A small quadcopter has four of these arms, each carrying a motor. Distances run outward from the hub's axis.

- Two flat hub plates, 10 mm apart, clamp the inner end. Tapped sleeves at 13 and 31.8 mm hold it. They go in from above, have a 6 mm body, and are pressed into the underside by a 4.54 mm end.
- Three more arms of the same width meet at the axis, at right angles.
- The motor sits on top at 236 mm. Its M3 screws, at 228 and 244 mm, come from below in 4.5 mm sleeves that must bear under the top face. Its 3 mm shaft stands 0.5 mm below the seat.
- A lamp on a 7 mm long plug closes the outer end. Its lead enters from below, inboard of the motor, through a grommet for a 4 mm hole in a 1 mm wall.
- Loads at the motor: 6.6 N of thrust, and 23 N upward in a bad landing.
- Twenty a year, as light as is practical.

The plates are 10 mm apart and the grommet wants a 1 mm wall, so I take 10 x 10 x 1 mm square tube in 6063-T6. It gives plates and motor flat faces with no machining. At twenty a year it is sawn, then drilled and reamed in a jig.

The weakest section is at the outer hub hole, with a modulus of about 52 mm³. The landing load gives 23 x 204 / 52 = 90 MPa, against a yield of about 170 MPa.

The hub holes are 6.1 mm in the top wall and 4.5 mm in the floor, so the sleeves drop in and then press home. The 4.5 mm holes are reamed, because the sleeves' ends are only 0.04 mm larger and a drill can cut wider than that. The motor holes are the other way up: 4.6 mm below and 3.2 mm above, which leaves the top wall for the sleeves to bear on. A 5 mm hole clears the shaft.

The tube starts 5.5 mm from the axis, clear of its neighbours. It ends at 260.5 mm, which leaves 7 mm between the outer motor sleeve and the lamp's plug for the lead.

CAD program (build123d, mm):

```python
"""Arm."""

import math
from build123d import *

MOTOR_R = 236
TUBE, TUBE_WALL = 10, 1
ARM_TIP = 260.5
ARM_ROOT, INNER_BOLT_R, M3_HOLE = 5.5, 13, 3.2
SLEEVE_HOLE = 4.6
ARM_SLEEVE_HOLE = 6.1
DOWEL_SEAT = 4.5
SHAFT_RELIEF_D = 5
LAMP_LEAD_R, LAMP_LEAD_HOLE = 217, 4  # in the underside
MOUNT_ALONG = 16
STACK_PITCH = 45
STACK_R = STACK_PITCH / math.sqrt(2)
HUB_HOLES, MOTOR_HOLES = [INNER_BOLT_R, STACK_R], [MOTOR_R - MOUNT_ALONG / 2, MOTOR_R + MOUNT_ALONG / 2]

with BuildPart() as arm:
    with BuildSketch(Plane.YZ.offset(ARM_ROOT)):
        Rectangle(TUBE, TUBE)
        Rectangle(TUBE - 2 * TUBE_WALL, TUBE - 2 * TUBE_WALL, mode=Mode.SUBTRACT)
    extrude(amount=ARM_TIP - ARM_ROOT)
    with Locations(*[(r, 0, TUBE / 2) for r in HUB_HOLES]):  # the hub's sleeves are pressed in from above
        CounterBoreHole(DOWEL_SEAT / 2, ARM_SLEEVE_HOLE / 2, TUBE / 2)
    with Locations(*[Plane((r, 0, -TUBE / 2), z_dir=(0, 0, -1)) for r in MOTOR_HOLES]):  # the motor screws' sleeves go in from below
        CounterBoreHole(M3_HOLE / 2, SLEEVE_HOLE / 2, TUBE / 2)
    with Locations((MOTOR_R, 0, TUBE / 2)):
        Hole(SHAFT_RELIEF_D / 2, TUBE / 2)
    with Locations(Plane((LAMP_LEAD_R, 0, -TUBE / 2), z_dir=(0, 0, -1))):
        Hole(LAMP_LEAD_HOLE / 2, TUBE / 2)

result = arm.part
```
